The output bearing of a robot's elbow gear needs a retainer that also keeps the grease in. Take the gear housing's end face as zero, outward positive. The housing is 110 mm across with a 90 mm bore. In it the bearing's outer ring ends at −4 mm, covered by a shim of 82 by 90 mm that fills the next 0.5 mm; it is peeled to the measured room plus 0.03 mm of nip. Twelve M5 screws of class 12.9 on 100 mm, from 15°, run through the housing into the casting, and their 5 mm heads bear on your part. The bearing must also stay clamped on the bench, before those screws go in; for that the housing has three M3 threads on the same circle, at 0°, 120° and 240°. Inside turns a 68 mm shaft, at up to 30 rpm, for an oil seal of 68 × 82 × 5. The output flange, 85 mm across, turns from +7.5 outward, and outside it the next link's floor turns at +12.5. Tilt reaches 300 N m. Yearly need: 300.

Screw pressure picks the material. An M5 at about 10 kN on 33 mm² under its head presses with some 300 MPa, which would sink into common aluminium. C45 takes it. The ring is turned from tube, drilled and blackened.

A 3.5 mm spigot, 89.96 mm across, enters the housing's bore and presses the shim onto the bearing's outer ring. Tilt adds 4 × 300 / (12 × 0.1) = 1 kN per screw, a tenth of the preload.

The flange is 6.5 mm thick. That leaves 1 mm to the output flange and 1 mm between screw heads and the next link.

The oil seal's 82 mm seat is cut in the same chucking as the spigot, so it runs true to the shaft. A 1 mm lip stops the seal. An O-ring groove round the spigot closes the static joint. Three M3 holes between the main ones hold the bearing on the bench.

The part in build123d (millimetres):

```python
"""Medium bearing retainer. Its z runs outward from the seam between the links; the gear housing's end face lies at z = 52.5."""

from collections import namedtuple
from dataclasses import dataclass
from math import cos, radians, sin
from build123d import *

CLEAR = {2: 2.4, 2.5: 2.9, 3: 3.4, 4: 4.5, 5: 5.5, 6: 6.6, 8: 9, 10: 11}
BEARING_W = 7
SPRING_T = 2  # working height of the wave washer, which is 3.8 high when free and solid at 0.6
PILOT_L = 3.5
PILOT_PLAY = 0.04
ROLLER_W, ROLLER_LAND = 13, 4  # crossed roller bearing: width, and what its shoulders cover
RETAINER_T = 6.5
DISC_T = 7
SHIM_ROOM = 0.5
CUP_RING_R = 2
CUP_RING_INSET = 0.5
OUTPUT_SEAL_W, OUTPUT_SEAL_LIP = 5, 1  # oil seal of a cup gear's output, and the retainer's lip that it stops on
CAM_FOOT = 6.5
BRAKE_HUB_L = 9.5
GUARD_SUNK = 1.5
CODE_L = 6.5
PLATE_T = 2
BOARD_POST = 10
LEG_STEP = 2


@dataclass(frozen=True)
class Drive:
    """One size of cartridge, with a hat-type gear unit. Its z runs from the seam toward the driven link; its leads leave at +x."""
    size: int
    ratio: int
    gear_d: float
    spline_d: float  # the output
    ring_pcd: float
    spline_pcd: float
    ring_l: float
    spline_l: float
    ring_m: float  # threads of the fixed and the turning bolt circle
    m: float
    top: float  # under the heads of the fixed screws
    flange_t: float
    link_t: float
    carrier_t: float
    carrier_d: float
    throat_d: float  # the casting's bore behind the seat
    stator_d: float
    gap_d: float
    stack: float
    coil: float
    shaft_d: float
    shaft_bore: float
    tube_d: float
    tube_bore: float
    tube_seat: float  # outside of the tube's bearing and seal
    bearing_d: float
    brake_d: float
    brake_l: float
    code_d: float  # encoder rings
    board_d: float
    lengths: tuple  # screws: gear, link, output, brake

    cup = False
    bottom = property(lambda s: s.top - s.ring_l)
    seat = property(lambda s: s.bottom - s.carrier_t)
    throat = property(lambda s: s.seat - 3 * s.ring_m - 3)
    spline_top = property(lambda s: s.top + s.spline_l)
    face = property(lambda s: s.spline_top + s.flange_t)
    link_back = property(lambda s: s.face + s.link_t)
    pin_depth = property(lambda s: min(s.flange_t - 3 * s.cup, 7))  # the dowel stands on the gear, or in a blind hole
    link_bore = property(lambda s: s.spline_pcd - 3 * s.m - 3)
    flex_d = property(lambda s: round(2.54 * s.size))
    register = property(lambda s: s.spline_d)  # the gear's ground bore, which centres the motor
    hub_end = property(lambda s: s.spline_top - 4)
    tube_top = property(lambda s: s.face - GUARD_SUNK - 1)
    front_bearing = property(lambda s: s.bottom - 2.5)
    shoulder = property(lambda s: s.front_bearing - BEARING_W)
    snap_d = property(lambda s: s.bearing_d + (1.5 if s.bearing_d > 50 else 1.2))
    wall = property(lambda s: s.shoulder - 2)
    stack_top = property(lambda s: s.wall - 1 - s.coil)
    coil_end = property(lambda s: s.stack_top - s.stack - s.coil)
    rear_bearing = property(lambda s: s.coil_end - 1)
    carrier_end = property(lambda s: s.rear_bearing - PILOT_L)
    back = property(lambda s: s.rear_bearing - BEARING_W - SPRING_T - 1.5)
    leg_l = property(lambda s: s.brake_l + 7)
    leg_foot = property(lambda s: s.back + LEG_STEP)
    leg_bore = property(lambda s: s.brake_d + 1)
    plate = property(lambda s: s.back - s.leg_l)
    plate_d = property(lambda s: max(s.board_d, s.brake_d + 18))
    brake_hub = property(lambda s: s.rear_bearing - BEARING_W - BRAKE_HUB_L)
    board = property(lambda s: s.plate - PLATE_T - BOARD_POST)
    tube_end = property(lambda s: s.plate - PLATE_T - CODE_L)
    stub_d = property(lambda s: s.shaft_d - 1)
    cam_hub = property(lambda s: s.shaft_d + 5)
    tube_seal_w = property(lambda s: 4 if s.tube_d > 20 else 3)
    cam_top = property(lambda s: s.hub_end - 2)
    cam_bottom = property(lambda s: s.top - 6)
    cam_knee = property(lambda s: s.front_bearing + CAM_FOOT)
    shield_pcd = property(lambda s: (s.carrier_d + s.stator_d) / 2)
    post_pcd = property(lambda s: s.board_d - 8)
    brake_pcd = property(lambda s: s.brake_d - 8)
    play = property(lambda s: PILOT_PLAY * (2 if s.size > 20 else 1))
    lead_r = property(lambda s: s.stator_d / 2 - 2)


@dataclass(frozen=True)
class CupDrive(Drive):
    """A cartridge with a cup-type gear set, which is slimmer for its torque. The cup is the output, on a bearing of its own."""
    set_l: float
    rim_l: float  # the circular spline and its pilot
    rim_pilot: float
    boss_d: float  # the cup's boss
    boss_bore: float
    boss_t: float
    boss_pcd: float
    boss_m: float
    roller_bore: float
    roller_d: float

    cup = True
    rim_top = property(lambda s: s.bottom + s.rim_l)
    boss_top = property(lambda s: s.bottom + s.set_l)
    cup_floor = property(lambda s: s.boss_top - s.boss_t)
    cup_ring_d = property(lambda s: s.boss_d + 2 * (CUP_RING_R - CUP_RING_INSET))
    register = property(lambda s: s.flex_d + 4)
    hub_end = property(lambda s: s.boss_top - 3)
    hub_face = property(lambda s: s.boss_top + DISC_T)
    roller = property(lambda s: s.hub_face + SHIM_ROOM)
    housing_top = property(lambda s: s.top - RETAINER_T)
    roller_top = property(lambda s: s.roller + ROLLER_W)
    retainer_foot = property(lambda s: s.roller_top + SHIM_ROOM)
    cam_top = property(lambda s: s.rim_top - 2)
    cam_bottom = property(lambda s: s.bottom + 5)


MEDIUM = CupDrive(size=32, ratio=120, gear_d=110, spline_d=85, ring_pcd=100, spline_pcd=75, ring_l=75, spline_l=1, ring_m=5, m=5, top=59,
                  flange_t=9, link_t=9, carrier_t=7, carrier_d=88, throat_d=91, stator_d=76, gap_d=48, stack=28, coil=5,
                  shaft_d=30, shaft_bore=21, tube_d=17, tube_bore=15, tube_seat=23, bearing_d=42, brake_d=64, brake_l=18, code_d=52, board_d=90, lengths=(90, 16, 25, 20),
                  set_l=44, rim_l=20, rim_pilot=90, boss_d=52, boss_bore=26, boss_t=3.2, boss_pcd=40, boss_m=8, roller_bore=60, roller_d=90)


def polar(r, angle, centre=(0, 0)):
    return centre[0] + r * cos(radians(angle)), centre[1] + r * sin(radians(angle))


def circle_of(pcd, count, start=0):
    return [polar(pcd / 2, start + 360 * k / count) for k in range(count)]


Holes = namedtuple("Holes", "plane points d depth thread pitch sink sink_depth ream", defaults=(0, 0, 0, 0, False))
DOWN = (Align.CENTER, Align.CENTER, Align.MAX)


def above(z):
    return Plane.XY.offset(z)


def drill(*groups):
    """Cuts groups of holes into the part in hand."""
    for g in groups:
        with Locations(g.plane), Locations(*g.points):
            Cylinder(g.d / 2, g.thread or g.depth, align=DOWN, mode=Mode.SUBTRACT)
            if g.depth > g.thread > 0:
                Cylinder((g.d - g.pitch) / 2, g.depth, align=DOWN, mode=Mode.SUBTRACT)
            if g.sink:
                Cylinder(g.sink / 2, g.sink_depth, align=DOWN, mode=Mode.SUBTRACT)


def turned(profile, on=Plane.XY, mode=Mode.ADD):
    """Revolves a profile of (diameter, z) about the plane's normal."""
    with BuildSketch(Plane(on.origin, on.x_dir, -on.y_dir)) as section:
        with BuildLine():
            Polyline([(d / 2, z) for d, z in profile], close=True)
        make_face()
    revolve(section.sketch, Axis(on.origin, on.z_dir), mode=mode)


def ring(outside, inside, z0, z1, on=Plane.XY, mode=Mode.ADD):
    turned([(inside, z0), (outside, z0), (outside, z1), (inside, z1)], on, mode)


def ring_points(s):
    return circle_of(s.ring_pcd, 12, 15)


Turning = namedtuple("Turning", "top_outside top_bore bottom_outside bottom_bore")


def lathe_part(t):
    points = t.top_outside + t.bottom_outside[::-1] + t.bottom_bore + t.top_bore[::-1]
    turned([p for p, q in zip(points, points[1:] + points[:1]) if p != q])


def nose(d, z, way, c=0.5):
    """A chamfered outside corner; way is -1 if the metal lies below z."""
    return [(d - 2 * c, z), (d, z + way * c)]


def mouth(d, z, way, c=0.5):
    """The chamfered mouth of a bore."""
    return [(d + 2 * c, z), (d, z + way * c)]


ORING_GROOVE = (2, 1.15)


def cut_groove(d, z):
    """An O-ring's groove round a spigot."""
    wide, deep = ORING_GROOVE
    ring(d, d - 2 * deep, z - wide / 2, z + wide / 2, mode=Mode.SUBTRACT)


def retainer_points(s):
    return circle_of(s.ring_pcd, 3)


def retainer_turning(s):
    """Its spigot centres it in the housing's bore, and is cut in one chucking with the seat of the oil seal."""
    out, spigot, bore, lip = s.gear_d - 0.3, s.roller_d - PILOT_PLAY, output_seal(s)[1], s.top - OUTPUT_SEAL_LIP
    return Turning([], [], nose(spigot, s.retainer_foot, 1, 0.3) + [(spigot, s.housing_top)] + nose(out, s.housing_top, 1, 0.3) + [(out, s.top)],
                   mouth(bore, s.retainer_foot, 1) + [(bore, lip), (bore - 4, lip), (bore - 4, s.top)])


def retainer_oring_z(s):
    return s.retainer_foot + 1 + ORING_GROOVE[0] / 2


def retainer_holes(s):
    return [Holes(above(s.top), ring_points(s), CLEAR[s.ring_m], RETAINER_T), Holes(above(s.top), retainer_points(s), CLEAR[3], RETAINER_T)]


def output_seal(s): return s.roller_bore + 2 * ROLLER_LAND, s.roller_d - 2 * ROLLER_LAND, OUTPUT_SEAL_W


s = MEDIUM

with BuildPart() as retainer:
    lathe_part(retainer_turning(s))
    cut_groove(s.roller_d, retainer_oring_z(s))
    drill(*retainer_holes(s))

result = retainer.part
```
